- Spaces 24 magnets on a linear motor's track plate while their glue cures, then stays there to keep chips out of the gaps.
- Datum: middle of the plate's top face; x along the track.
- Magnets: 36 × 9.5 × 3 high, at 12 mm pitch from x −138 to 138, each turned by 3°. Neighbours have opposite poles and attract each other.
- Plate: 287.8 × 60. The next plate's comb starts at x ±144.
- Two Ø4 dowels at x −72 and 66, y 25, standing 2.5 high.
- Button-head screws, Ø7.6, at x 0 and ±96, y ±25.
- A thin skin is bonded over the magnets, so nothing may stand above them.
- Alternating motor field overhead.
- 1,800 needed a year.

An alternating field rules out metal, which would heat, so the comb is acetal. It is flat and full of windows, which suits laser cutting from 3 mm sheet. That thickness equals the magnets', so the skin would lie level only if neither varied. Sheet sold as 3 mm can run 0.1 or more over, and would then hold the skin off the magnets, so it is planed to between 2.8 and 2.9 before it is cut. The skin then rests on the magnets alone, and its glue fills the 0.1 to 0.2 over the comb.

Each window is the magnet plus 0.1 a side, turned by 3°. The rungs between come out 2.3 wide, enough to hold magnets apart that want to snap together.

The first and last magnets get open bays. Turned by 3°, their windows would reach to x 143.8, and the comb ends at 143.9, so no closing rung is possible. None is needed to space the magnets: the next magnet draws each end magnet against the rung between them. But beyond each end magnet the comb leaves a gap of about 1.2 open to chips, so it is filled with glue, level with the magnets, before the skin goes on. Tape across the plate's ends holds the glue in until it cures.

Each bay's long edge keeps the magnet's slant right out to the comb's end, which it meets at x 143.9, y 18.43, and its twin at x −143.9, y −18.43. If it ended at y 18.33, the height of the window's own corner, the bay would narrow outward, and leave one corner of its magnet 0.01 of room instead of 0.1.

Notches 8.4 wide in both edges clear the screw heads, and let the plate be screwed down with its magnets already on. Two Ø4.1 holes on one edge fit the dowels, so the comb goes on one way only.

CAD program (CadQuery, mm):

```python
"""Long track comb."""

from math import cos, radians, sin
import cadquery as cq

POLE = 12
TRACK_LONG = 24 * POLE
TRACK_W = 60
TRACK_SCREW_Y = 25
TRACK_SCREW_PITCH = 96
TRACK_SEAM = 0.2
MAGNET_L, MAGNET_W, MAGNET_T, SKEW = 9.5, 36, 3, 3
TRACK_PIN_X = (-72, 66)
TRACK_PIN_HOLE = 4.1
COMB_PLAY, COMB_NOTCH = 0.1, 8.4  # a side, round each magnet; room for a screw's head
COMB_T = MAGNET_T - 0.15  # planed to between 2.8 and 2.9, so that the skin rests on the magnets
SIDES = (-1, 1)


def comb_window(x):
    """Corners of the room for the magnet at x."""
    u, v, skew = MAGNET_L / 2 + COMB_PLAY, MAGNET_W / 2 + COMB_PLAY, radians(SKEW)
    return [(x + i * u * cos(skew) - j * v * sin(skew), i * u * sin(skew) + j * v * cos(skew)) for i, j in ((-1, -1), (1, -1), (1, 1), (-1, 1))]


def comb_windows(length):
    return [comb_window((k + 0.5) * POLE - length / 2) for k in range(1, length // POLE - 1)]


def comb_outline(length):
    """The first and last magnets lie in open bays, drawn against the rung by their neighbours. Glue fills the bays beyond them."""
    end, edge = (length - TRACK_SEAM) / 2, TRACK_W / 2
    low, low_out, high_out, high = comb_window((length - POLE) / 2)
    mouth = high[1] + (end - high[0]) * (high_out[1] - high[1]) / (high_out[0] - high[0])  # in line with the window's edge
    half = [(-end, -edge), (end, -edge), (end, low_out[1]), low, high, (end, mouth)]
    return half + [(-x, -y) for x, y in half]


def comb_notches(length):
    """Room for the screws' heads, open at the comb's long edges."""
    depth = TRACK_W / 2 - TRACK_SCREW_Y + COMB_NOTCH / 2
    return (
        cq.Workplane("XY")
        .pushPoints([((k + 0.5) * TRACK_SCREW_PITCH - length / 2, side * TRACK_W / 2) for k in range(length // TRACK_SCREW_PITCH) for side in SIDES])
        .rect(COMB_NOTCH, 2 * depth)
        .extrude(COMB_T)
        .edges("|Z")
        .fillet(COMB_NOTCH / 2 - 0.2)
    )


length = TRACK_LONG

comb = cq.Workplane("XY").polyline(comb_outline(length)).close().extrude(COMB_T)
comb = comb.cut(comb_notches(length))
for window in comb_windows(length):
    comb = comb.cut(cq.Workplane("XY").polyline(window).close().extrude(COMB_T))
comb = (
    comb.faces(">Z")
    .workplane(origin=(0, 0, COMB_T))
    .pushPoints([(x, TRACK_SCREW_Y) for x in TRACK_PIN_X])
    .hole(TRACK_PIN_HOLE)
)

result = comb
```
